- Sets the end of upward wheel travel on a coil-over damper of a small off-road carrier, so that the tyre stays off the fender and the piston doesn't bottom.
- It sits on the 5 mm damper rod. Datum: the flat end of the rod's foot, 17 mm across.
- The damper body's flat end, 16 mm across with a 5.1 mm hole, stands 22.9 mm from the datum at ride height. It may come 8.4 mm closer, which is about 14 mm at the wheel.
- A hollow bump rubber, 15 × 8 × 20, stands on the same foot round this part and must be held central.
- Peak damper force 410 N, in mud and rain.
- Eight a year.

The part is a hard stop inside a soft one, so a plain sleeve does it. The length follows from the travel: 22.9 − 8.4 = 14.5 mm. The 20 mm rubber touches first, after 2.9 mm of damper travel, and is squeezed by 5.5 mm when the sleeve meets the body.

An outside diameter of 8 mm fills the rubber's bore and keeps it central. The 5.1 mm bore slides over the rod with a thin gap for adhesive, so the sleeve can't rattle up and down.

Even if the sleeve took all 410 N, its ring of 29.8 mm² would see 14 MPa. Aluminium 6061 is ample and doesn't rust. I drill the bar, part it off and face it to length, since length is the one size that sets the travel.

CAD program (build123d, mm):

```python
"""Travel spacer."""

from math import acos, sin, tan
from build123d import *

TRAVEL_SPACER = (5.1, 8, 14.5)  # bore, diameter and length: inside the rubber, it ends the bump at 14 mm and spares the piston


def outline(*corners):
    """A polygon; a corner's third number is its radius."""
    points, rounded = [Vector(*c[:2]) for c in corners], []
    for k, corner in enumerate(corners):
        here, r = points[k], corner[2] if len(corner) > 2 else 0
        back, on = (points[k - 1] - here).normalized(), (points[(k + 1) % len(points)] - here).normalized()
        half = acos(max(-1, back.dot(on))) / 2
        rounded.append([here + back * (r / tan(half)), here + (back + on).normalized() * (r / sin(half) - r), here + on * (r / tan(half))] if r else [here])
    arcs = [Edge.make_three_point_arc(*c) for c in rounded if len(c) == 3]
    lines = [Edge.make_line(a[-1], b[0]) for a, b in zip(rounded, [*rounded[1:], rounded[0]]) if (a[-1] - b[0]).length > 1e-6]
    return Face(Wire(arcs + lines))


def turned(*profile, mode=Mode.ADD):
    """Revolves a profile of (radius, z) about z."""
    revolve(Plane.XZ * outline(*profile), Axis.Z, mode=mode)


def make_sleeve(bore, d, length, start=0):
    with BuildPart() as sleeve:
        turned((bore / 2, start), (d / 2, start), (d / 2, start + length), (bore / 2, start + length))
    return sleeve.part


result = make_sleeve(*TRAVEL_SPACER)
```
